Three screwed couplings on a robot arm need their screw heads hidden and kept free of dust and splashes, by a cover that a technician can move aside by hand and put back. Measured from the coupling's root, the seat is 147 mm across and 14 mm wide between neighbours 151 mm across, with which the cover must lie flush; sixteen countersunk M5 heads sit 6.5 mm from the root, 0.25 mm below the seat, and the cover has to pass over a 152 mm barrel to get there. At two of the three couplings the face at the 14 mm end turns and must not be rubbed; the workshops are at 0 to 45 °C, and 900 covers are needed a year.

A plain rubber ring does this without any fastener. I slice it from extruded EPDM sleeve, which stands splashes and ageing and needs no mould.

The free bore is 144.8 mm, so on the 147 mm seat it is stretched by 1.5% and grips. Passing the 152 mm barrel takes 5%, which is easy by hand. The sleeve is 2 mm thick, to fill the step up to 151 mm; the section is drawn with its free bore and its fitted outside.

I cut it 13.7 mm wide. Pushed against the root, it leaves 0.3 mm to the turning face and still covers the whole row of heads. It has no lip or groove, so it goes on either way round.

The part in CadQuery (millimetres):

```python
"""Band 151."""

import cadquery as cq

BAND_STRETCH = 0.015  # a band is drawn with its free bore and its fitted outside; its sleeve is really as thick as `skin`
outer, band, skin = 151, 14, 2
collar_d = outer - 2 * skin
BAND_PLAY = 0.3

result = (
    cq.Workplane("XY")
    .circle(outer / 2)
    .circle(collar_d * (1 - BAND_STRETCH) / 2)
    .extrude(band - BAND_PLAY)
)
```
